This part closes a small extraction cartridge for good and takes the syringe. Height 0 is the rim of the polypropylene body below, and everything is coaxial.

The body is 12.2 mm outside, with a gate mark 0.1 proud from −2.1 down. Inside it is 10.8 mm from 0 to −2.15, tapers to a 10.05 throat at −2.5, and narrows from −4.4 to a 9.63 bore at −4.6. A 9.7 mm filter disc has its top face at −5.0. Hold it down near its rim and feed liquid to the rest.

The syringe needs a female Luer slip: 4.270 to 4.315 mm at the mouth, narrowing 6%, at least 7.5 deep.

Pressure is 10 bar in use and 25 bar once, lifting with 200 N. Fingers hold this part from below against a 27 N push. Stay within 17 mm across. Solvents, dilute acid and alkali pass through at room temperature, and nothing may leach. Yearly need: 500,000.

A glued joint could leach, so I match the body's polypropylene and weld ultrasonically. The plug is 10.45 mm across, 0.4 over the throat, and melts in over 1.3 mm. At 200 N the weld shears at about 5 MPa. Below it a nose clears the bore by 0.1 mm a side, shuts flash off from the disc and presses on its rim at −5.0.

The plug is hollow, 6.6 to 6.8 mm inside, so liquid reaches the middle of the disc.

For the fingers, a 15.2 mm flange overhangs the body by 1.5 mm a side. Its skirt ends at −1.7, above the gate mark, and leaves the barrel bare at the weld for a backing nest.

It is injection moulded. A ground pin forms the socket, 7.6 mm deep, because the Luer limits are closer than general moulding holds. The boss has a 6.35 mm waist, which costs two side jaws. They open first, so the warm socket isn't squeezed off its pin.

The part in OpenSCAD (millimetres):

```openscad
/* Cap. */

$fn = 96;

DRAFT = 0.5;  // degrees
CORNER_R = 0.3;
EDGE_R = 0.2;
LEAD_IN = 0.3;
LUER_TAPER = 0.06;  // on the diameter
LUER_LENGTH = 7.6;
SOCKET_D = 4.29;
SOCKET_CHAMFER = 0.5;
ROOT_H = 0.4;
BARREL_TOP_D = 12.2;
BORE_LOW_D = 9.4;
FLOOR_AT_OUTLET = 1.1;
RIB_H = 0.4;
GATE_STUB_H = 0.1;
LOWER_FRIT_T = 0.75;
UPPER_FRIT_T = 1.0;
BED_H = 10.9;  // as packed: it is filled a little higher, and the plug pushes the upper frit home
FLANGE_D = 15.2;
FLANGE_H = 2.8;
PLATE = 1.1;
BOSS_WAIST_D = 6.35;
BOSS_WAIST_DOWN = 1.7;
BOSS_FLARE_R = 18;
PLUG_L = 5.0;
CHAMBER_TOP_D = 6.6;
CHAMBER_LOW_D = 6.8;
CHAMBER_CORNER_R = 0.5;
SKIRT_PLAY = 0.3;  // on the diameter
CAP_GATE_PAD_D = 1.4;
CAP_GATE_D = 0.8;
NOSE_GAP = 0.1;  // the plug's nose clears the bore, and keeps flash off the frit
NOSE_H = 0.4;
THROAT_STEP = 0.2;  // the bore opens to a throat: flash trap under the weld
TRAP_H = 0.8;
WELD_BITE = 0.2;
SLOPE = tan(DRAFT);
SHOULDER_Z = LUER_LENGTH + ROOT_H;
SEAT_Z = SHOULDER_Z + FLOOR_AT_OUTLET + RIB_H;
BED_Z = SEAT_Z + LOWER_FRIT_T;
UPPER_FRIT_Z = BED_Z + BED_H;
PLUG_Z = UPPER_FRIT_Z + UPPER_FRIT_T;
TRAP_Z = PLUG_Z + NOSE_H;
WELD_Z = TRAP_Z + TRAP_H;
RIM_Z = PLUG_Z + PLUG_L;
LAND_STEP = THROAT_STEP + WELD_BITE;
CAP_GATE_Z = PLATE - FLANGE_H / 2;

// Radius of the body's drafted bore at a height.
function bore_r(z) = BORE_LOW_D / 2 + SLOPE * (z - SEAT_Z);

// The [radius, height] point that lies a step outside the bore at height z, in a piece whose origin is at height zero.
function off_bore(step, z, zero = 0) = [bore_r(z) + step, z - zero];

// Radius of the cap's flared boss at a height.
function boss_r(z) =
    BOSS_WAIST_D / 2 + BOSS_FLARE_R - sqrt(pow(BOSS_FLARE_R, 2) - pow(LUER_LENGTH - BOSS_WAIST_DOWN - z, 2));

function unit(v) = v / norm(v);

// Points of an arc about c, between two angles.
function arc(c, r, from, to, steps = 12) =
    [for (i = [0:steps]) let (a = from + (to - from) * i / steps) c + r * [cos(a), sin(a)]];

// Corner p, between its neighbours a and b, cut back by d along both edges.
function chamfered(a, p, b, d) = [p + d * unit(a - p), p + d * unit(b - p)];

// Corner p, between its neighbours a and b, rounded to radius r.
function filleted(a, p, b, r) =
    let (
        u = unit(a - p),
        v = unit(b - p),
        half = acos(u * v) / 2,
        c = p + unit(u + v) * r / sin(half),
        start = p + u * r / tan(half) - c,
        end = p + v * r / tan(half) - c,
        from = atan2(start[1], start[0]),
        sweep = sign(cross(start, end)) * (180 - 2 * half)
    )
    arc(c, r, from, from + sweep);

skirt_r = (BARREL_TOP_D + SKIRT_PLAY) / 2;
skirt_z = PLATE - FLANGE_H;
boss_top = [boss_r(LUER_LENGTH), LUER_LENGTH];
boss_root = [boss_r(PLATE), PLATE];
socket_mouth = [SOCKET_D / 2, LUER_LENGTH];
socket_end = [(SOCKET_D - LUER_TAPER * LUER_LENGTH) / 2, 0];
chamber_top = [CHAMBER_TOP_D / 2, 0];
chamber_low = [CHAMBER_LOW_D / 2, -PLUG_L];
nose_end = off_bore(-NOSE_GAP, PLUG_Z, RIM_Z);
nose_root = off_bore(-NOSE_GAP, WELD_Z, RIM_Z);
weld_edge = off_bore(LAND_STEP, WELD_Z, RIM_Z);
plug_root = off_bore(LAND_STEP, RIM_Z, RIM_Z);
skirt_root = [skirt_r, 0];
skirt_mouth = [skirt_r - SLOPE * skirt_z, skirt_z];
flange_low = [(FLANGE_D - SLOPE * FLANGE_H) / 2, skirt_z];
flange_parting = [FLANGE_D / 2, CAP_GATE_Z];
flange_top = [(FLANGE_D - SLOPE * FLANGE_H) / 2, PLATE];

// Fillet at the boss's root, tangent to the plate and to the flare
flare_centre = [BOSS_WAIST_D / 2 + BOSS_FLARE_R, LUER_LENGTH - BOSS_WAIST_DOWN];
root_z = PLATE + CORNER_R;
root_angle = asin((flare_centre[1] - root_z) / (BOSS_FLARE_R - CORNER_R));
root_centre = [flare_centre[0] - (BOSS_FLARE_R - CORNER_R) * cos(root_angle), root_z];
flare_z = flare_centre[1] - BOSS_FLARE_R * sin(root_angle);
FLARE_STEPS = 24;

module section() {
    polygon(concat(
        // female Luer cone
        chamfered(boss_top, socket_mouth, socket_end, SOCKET_CHAMFER),
        [socket_end],
        // hollow plug
        filleted(socket_end, chamber_top, chamber_low, CHAMBER_CORNER_R),
        [chamber_low],
        filleted(chamber_low, nose_end, nose_root, EDGE_R),
        [nose_root],
        // weld land, and the groove for the body's rim
        [weld_edge],
        filleted(weld_edge, plug_root, skirt_root, EDGE_R),
        filleted(plug_root, skirt_root, skirt_mouth, EDGE_R),
        chamfered(skirt_root, skirt_mouth, flange_low, LEAD_IN),
        // flange, drafted both ways from the parting
        filleted(skirt_mouth, flange_low, flange_parting, EDGE_R),
        [flange_parting],
        filleted(flange_parting, flange_top, boss_root, EDGE_R),
        // flared boss
        arc(root_centre, CORNER_R, 270, 180 + root_angle),
        [for (i = [1:FLARE_STEPS])
            let (z = flare_z + (LUER_LENGTH - flare_z) * i / FLARE_STEPS)
            [boss_r(z), z]]
    ));
}

module gate_disc(d, high) {
    translate([FLANGE_D / 2 + high - 2 * GATE_STUB_H, 0, CAP_GATE_Z])
        rotate([0, 90, 0])
            cylinder(d = d, h = 2 * GATE_STUB_H);
}

union() {
    rotate_extrude() section();
    // Stub of the side gate, on a low round pad
    gate_disc(CAP_GATE_PAD_D, GATE_STUB_H / 2);
    gate_disc(CAP_GATE_D, GATE_STUB_H);
}
```
